Two flat steel arms of a small dental caliper turn about one pivot, and this part closes the joint on the side facing the user. A raised countersunk M2.5 screw, with a 90° head 4.7 mm across, clamps it onto the end of a fixed post 3.97 mm in diameter with a 0.15 mm chamfer; the arms run beneath it with 0.04 mm of play, and it must keep them in plane and cover a spring end that lies up to 5.8 mm from the pivot's centre. Nothing may reach beyond 8 mm from that centre, where the measured work comes in, and each of the 20,000 made a year is handled, wiped with disinfectant and steamed at 134 °C.

The arms are guided by a flat face, and the wider it is, the less they can tilt. A diameter of 14 mm covers the spring's end with over 1 mm to spare and stays inside the 8 mm radius.

The disc is turned from 304 stainless bar, which resists steam and disinfectant without plating; nothing here calls for a hardened steel. The inner face is turned flat, since it sets the play.

At 2 mm thick, the disc takes a 5 mm countersink and still has 0.85 mm of straight hole beneath it, so the clamped land around the 2.7 mm hole isn't a thin edge. The countersink is slightly wider than the head, which therefore seats on its cone. The outer rim is chamfered down to an 11.4 mm face, so that it is smooth under the fingers.

CAD program (OpenSCAD, mm):

```openscad
// Front disc.

$fn = 96;

DISC_D = 14;
DISC_FACE_D = 11.4;
DISC_T = 2;
DISC_RIM = 1;
SINK_D = 5;
DISC_HOLE_D = 2.7;

eps = 0.01;

module disc() {
    rotate_extrude()
        polygon([
            [0, 0],
            [DISC_D / 2, 0],
            [DISC_D / 2, DISC_RIM],
            [DISC_FACE_D / 2, DISC_T],
            [0, DISC_T]
        ]);
}

module front() {
    difference() {
        disc();

        translate([0, 0, -eps])
            cylinder(h = DISC_T + 2 * eps, d = DISC_HOLE_D);

        // 90 degree countersink
        translate([0, 0, DISC_T - SINK_D / 2])
            cylinder(h = SINK_D / 2 + eps, r1 = 0, r2 = SINK_D / 2 + eps);
    }
}

front();
```
